We need 30 a year of the post that carries the rear door of a nitrogen purge station and closes the left rear corner of its welded frame, from a foot plate 80 mm above the floor to just under a cap at 1,368.8 mm. The door weighs about 2 kg, with its centre 310 mm from the hinge pins, and its two hinges take M5 screws from behind at heights of 320, 350, 780 and 810 mm, 325.7 mm left of the station's centre. Other M5 screws hold sheets: from behind at 205 and 1,130 mm (329.7 mm left) and at 919, 1,338 and 1,358 mm (321 mm left), and from the left at 160, 410, 660, 910, 1,110 and 1,350 mm (294.7 mm behind centre), with the outer faces 348.8 mm left and 313.8 mm behind, and a foot load of up to 486 N.

One straight tube from foot plate to cap gives the door and the cover above it a common face, with no joint to align. It is sawn square at both ends from 38.1 mm S235 tube with a 2 mm wall, 1,287 mm long, which stops 1.7 mm below the cap.

The door asks little of it. Its 20 N at 310 mm, shared by hinges 460 mm apart, pulls the upper one with 20 x 310 / 460 = 13 N. The thread matters more: a 2 mm wall gives M5 only 2.5 turns, and nobody can reach a nut inside. All fifteen holes are therefore 7 mm, for blind rivet nuts, with a 1.3 mm chamfer that sinks each head so hinge leaves and sheets sit flat.

The holes are drilled once the frame is welded, through a template for each side. Drilled earlier, the hinge holes would move with the weld shrinkage and the door would hang out of line.

CAD program (FreeCAD, mm):

```python
"""Left rear post.

The part's origin is on the tube's axis at its lower end: 80 above the floor, 329.7 left of the station's centre and 294.7 behind it.
x runs to the right, y to the rear, z up.
"""

import FreeCAD as App
import Part
from FreeCAD import Vector

X, Y = Vector(1, 0, 0), Vector(0, 1, 0)
BOTH = (-1, 1)

SHEET = 1.21
TUBE, TUBE_WALL, TUBE_R = 38.1, 2, 3
WIDTH = 700
DEPTH = 630
BOTTOM_Z = 80
CAP_SEAM_Z = 1348
FRAME_X, FRAME_Y = WIDTH / 2 - SHEET, DEPTH / 2 - SHEET
POST_X, POST_Y = FRAME_X - TUBE / 2, FRAME_Y - TUBE / 2
INNER_X = FRAME_X - TUBE
HEADER_Z = 919
REAR_POST_AT = Vector(-POST_X, POST_Y, BOTTOM_Z)
SEAM_X, POST_ROW, SEAM_OFFSET = -321, (160, 410, 660), 10
SIDE_SCREWS = [Vector(-FRAME_X, POST_Y, z) for z in POST_ROW]
WING_SCREWS = [Vector(-FRAME_X, POST_Y, z) for z in (910, 1110, 1350)]
CAP_SCREWS = [Vector(SEAM_X, FRAME_Y, CAP_SEAM_Z + SEAM_OFFSET)]
REAR_SCREWS = [Vector(SEAM_X, FRAME_Y, z) for z in (HEADER_Z, CAP_SEAM_Z - SEAM_OFFSET)] + [Vector(-POST_X, FRAME_Y, 1130)]
UTILITY_SCREWS = [Vector(-POST_X, FRAME_Y, 205)]
DOOR_Z = 565
HINGES = [Vector(-INNER_X + 1, FRAME_Y, DOOR_Z + s * 230) for s in BOTH]
HINGE_POST_SCREWS = [p + Vector(-16, 0, s * 15) for p in HINGES for s in BOTH]


def prism(size, r, z0, z1):
    """A square bar along z with rounded corners."""
    bar = Part.makeBox(size, size, z1 - z0, Vector(-size / 2, -size / 2, z0))
    return bar.makeFillet(r, [e for e in bar.Edges if e.BoundBox.ZLength > size])


def tube(length, size=TUBE):
    """Square tube along z."""
    bore = prism(size - 2 * TUBE_WALL, TUBE_R - TUBE_WALL, -size, length + size)
    return prism(size, TUBE_R, 0, length).cut(bore)


RIVET_NUT_WALL = 1
RIVET_NUT_HEAD = 1.3
FRAME_HOLES = [
    (SIDE_SCREWS + WING_SCREWS, -X),
    (CAP_SCREWS + REAR_SCREWS + UTILITY_SCREWS + HINGE_POST_SCREWS, Y),
]

part = tube(CAP_SEAM_Z + TUBE / 2 - BOTTOM_Z)
d = 5 + 2 * RIVET_NUT_WALL
for screws, out in FRAME_HOLES:
    for screw in screws:
        p = screw - REAR_POST_AT
        part = part.cut(Part.makeCylinder(d / 2, 2 * TUBE_WALL, p, -out))
        part = part.cut(Part.makeCone(d / 2 + RIVET_NUT_HEAD, d / 2, RIVET_NUT_HEAD, p, -out))

result = part
Part.show(result)
```
